- Carries a drone's folding propeller ahead of its motor and passes on the torque.
- Datum: the motor's flat front face, 38 mm across; z forward.
- Motor: an 8 mm shaft stands 4 mm out of that face. Four M3 threads lie on a 27 mm circle.
- Propeller hub: 12 mm thick, its rear face at z = 24, with an 8 mm bore. A 3 mm spring pin, 7 mm off the axis, turns it; 5 mm of the pin enters this part.
- An M5 screw with a 2 mm washer clamps the hub from the front.
- Loads: 1.9 N m, and about 60 N of forward thrust, at up to 6,300 rpm.
- It must run true with the shaft.
- Outdoors, in dust. One per aircraft, 200 a year.

Running true decides this part. It is turned from 6061 aluminium, with the hub's spigot and the shaft's bore on one axis, then black anodised.

The bore is 8.02 mm across and 6 mm deep, so the 4 mm shaft end centres it without touching bottom. A flange 35 mm across and 4 mm thick stays inside the motor's flat face and takes the four M3 screws. The body is 20 mm across, just enough to clear their heads.

At z = 24 a shoulder seats the hub, on a 7.97 mm spigot. The spigot ends at z = 35, 1 mm short of the hub's front, so the washer clamps the hub and not the spigot. The M5 hole is 18 mm deep, reaching into the thicker body.

The drive pin carries 1.9/0.007 = 271 N. Over 5 mm in a 3 mm hole, that is 18 MPa.

The part in CadQuery (millimetres):

```python
"""Propeller adapter. Located on the motor's shaft, bolted to its cap; the hub sits on its spigot."""

import cadquery as cq

MOTOR_X = (38, 99)
MOTOR_SHAFT = 8
DRIVER_BOLT_R = 13.5
PROP_X = 8
HUB_THICK = 12
HUB_SEAT = 8
DRIVE_PIN_R, DRIVE_PIN_D = 7, 3
ADAPTER_D, ADAPTER_FLANGE = 20, (35, 4)

ADAPTER_LENGTH = MOTOR_X[0] - PROP_X - HUB_THICK / 2  # from the motor's cap to the hub
ADAPTER_TIP, ADAPTER_SEAT = ADAPTER_LENGTH + HUB_THICK - 1, HUB_SEAT - 0.03
HUB_SCREW_DEPTH, DRIVE_PIN_DEPTH, PILOT_DEPTH = 18, 7, 6

flange, thick, body, seat, tip = ADAPTER_FLANGE[0] / 2, ADAPTER_FLANGE[1], ADAPTER_D / 2, ADAPTER_SEAT / 2, ADAPTER_TIP
adapter = (
    cq.Workplane("XZ")
    .polyline([(0, 0), (flange - 0.5, 0), (flange, 0.5), (flange, thick - 0.5), (flange - 0.5, thick), (body, thick), (body, ADAPTER_LENGTH - 0.5), (body - 0.5, ADAPTER_LENGTH),
               (seat, ADAPTER_LENGTH), (seat, tip - 0.5), (seat - 0.5, tip), (0, tip)])
    .close()
    .revolve(360, (0, 0, 0), (0, 1, 0))
)
adapter = adapter.faces("<Z").workplane(origin=(0, 0, 0)).hole(MOTOR_SHAFT + 0.02, PILOT_DEPTH)
adapter = adapter.faces(">Z").workplane(origin=(0, 0, 0)).hole(5, HUB_SCREW_DEPTH)  # M5
adapter = (
    adapter.faces("<Z").workplane(origin=(0, 0, 0))
    .polarArray(DRIVER_BOLT_R, 45, 360, 4)
    .hole(3.4, thick)
)
adapter = (
    adapter.faces(">Z").workplane(offset=ADAPTER_LENGTH - tip, origin=(0, 0, 0))
    .pushPoints([(-DRIVE_PIN_R, 0)])
    .hole(DRIVE_PIN_D, DRIVE_PIN_DEPTH)
)

result = adapter
```
